We need 50,000 guide rods a year for a self-adjusting toggle clamp. A slider pushes 18 lock plates along the rod. Near the end of the stroke the plates tilt and must bind on it without steps.

Lengths run back from the front support's front face.
- Front support: 2.5 mm thick, hole 8.2 mm.
- Rear support: front face at 83 mm, 3 mm thick, hole 5 mm. It takes the thrust.
- Lock plates: 1.25 mm thick, holes 8 mm, working between 40 and 75.5 mm. They should bind at about 2 degrees.
- Slider: bore 8.1 mm.
- Return spring: 10.4 mm inside.

The plates push the rod back with up to 5.7 kN. I also estimate 24 N m of bending, still to be tested.

The rod goes in from the front once the frame is finished, and must then stay in. Nothing may stand out beyond 88.6 mm. It runs in a film of plain oil, with chips about, for 200,000 strokes.

Binding angle sets the diameter. A 1.25 mm plate with an 8 mm hole has 0.04 mm of play on a 7.96 mm rod. Tilted by an angle a, it binds when 8 cos a - 1.25 sin a comes down to 7.96, which is at 1.7 degrees. That play has to be held closely, so the rod is ground.

The plates grip on the edges of their holes, and a soft rod would soon be scored. I use induction-hardened shafting, which has a hard skin over a tough core. The estimated 24 N m on 49.5 mm³ is about 485 MPa in bending.

The rear end is turned down to a 4.85 mm spigot. The shoulder this leaves takes the thrust: 5,700 N on 23 mm² is about 250 MPa. Because only the rear end is stepped down, the rod can be pushed in through the front support.

A groove 3.2 mm in diameter, 0.1 mm behind the rear support, takes an E-clip that stops the rod sliding forward again. The spigot ends at 88 mm, inside the limit. Small chamfers lead the rod through the plates.

The part in FreeCAD (millimetres):

```python
"""Rod. The rear shoulder takes the toggle's thrust.

Z runs back along the rod, and the front support's front face is at z = 8.
"""

import FreeCAD as App
import Part
from FreeCAD import Vector

PIN_PLAY = 0.15
ROD_D = 8
ROD_PLAY = 0.04
ROD_END = 96
SPIGOT_D = 5
FRONT_X = 8
REAR_X = 91
REAR_T = 3
CLIP_X = REAR_X + REAR_T + 0.1
GROOVE_D = 3.2
GROOVE_W = 0.65


def turned(corners):
    points = [Vector(x, 0, z) for x, z in corners]
    profile = Part.Face(Part.makePolygon(points + points[:1]))
    return profile.revolve(Vector(0, 0, 0), Vector(0, 0, 1), 360)


r, spigot, groove = (ROD_D - ROD_PLAY) / 2, (SPIGOT_D - PIN_PLAY) / 2, GROOVE_D / 2

result = turned([(0, FRONT_X), (r - 0.3, FRONT_X), (r, FRONT_X + 0.3), (r, REAR_X - 0.3), (r - 0.3, REAR_X), (spigot, REAR_X), (spigot, CLIP_X), (groove, CLIP_X),
               (groove, CLIP_X + GROOVE_W), (spigot, CLIP_X + GROOVE_W), (spigot, ROD_END - 0.3), (spigot - 0.3, ROD_END), (0, ROD_END)])
Part.show(result)
```
